Along the sloping nose of a tracked carrier, the edge of a 2 mm sheet track cover is screwed down beside the hull. The cover comes off for service, so it needs lasting threads under it. That is this part, 120 a year.

Measure from the knee where the slope starts, along the hull's top edge. Five M8 x 10 button screws sit at 33, 139, 245, 351 and 457, all 20 out from that edge along the sheet. The sheet leaves the hull's flat steel side 38 degrees below square. It has a fold at the knee, which reaches 5 past it at 32 out. The rail behind the knee ends 6 short of it.

Someone may step on the cover: allow 1 kN of pull at any one screw. Rain and mud get in from below.

Five threads in a row, beside a steel wall, suggest one straight bar welded to that wall. I cut it by laser from 8 mm S235, then drill and tap it in a jig, so that the pitch of 106 matches the cover.

The thickness comes from the screw: 10 long less 2 of sheet leaves 8 in the thread, a full diameter. 1 kN on about 0.875 x 3.14 x 8 x 8 = 176 mm² is 6 MPa.

The bar is 24 wide, from 8 to 32 out along the sheet, so each hole's centre is 12 from either edge. Because the bar is tilted, starting at 8 brings its lower inner edge up to the hull's side, and the V above it takes the weld.

It runs from 14 to 469 along the slope. The start stays clear of the sheet's fold, and the front end leaves 12 beyond the last screw.

The part in build123d (millimetres):

```python
"""Nose rail."""

from build123d import *

POD_SCREW_W = (20, 51)
NOSE_SCREW_X = [33 + 106 * k for k in range(5)]
RAIL_T, RAIL_FROM = 8, 8
x0 = 14
x1 = NOSE_SCREW_X[-1] + 12
width = 32
holes = [(x, POD_SCREW_W[0]) for x in NOSE_SCREW_X]
bays = ()

with BuildPart() as bar:
    with BuildSketch():
        with Locations(((x0 + x1) / 2, (RAIL_FROM + width) / 2)):
            Rectangle(x1 - x0, width - RAIL_FROM)
        for a, b in zip(bays, bays[1:]):
            with Locations(((a + b) / 2, width)):
                RectangleRounded(b - a - 44, 2 * (width - 26), 15, mode=Mode.SUBTRACT)
    extrude(amount=RAIL_T / 2, both=True)
    with Locations(holes):
        Hole(4)  # M8

result = bar.part
```
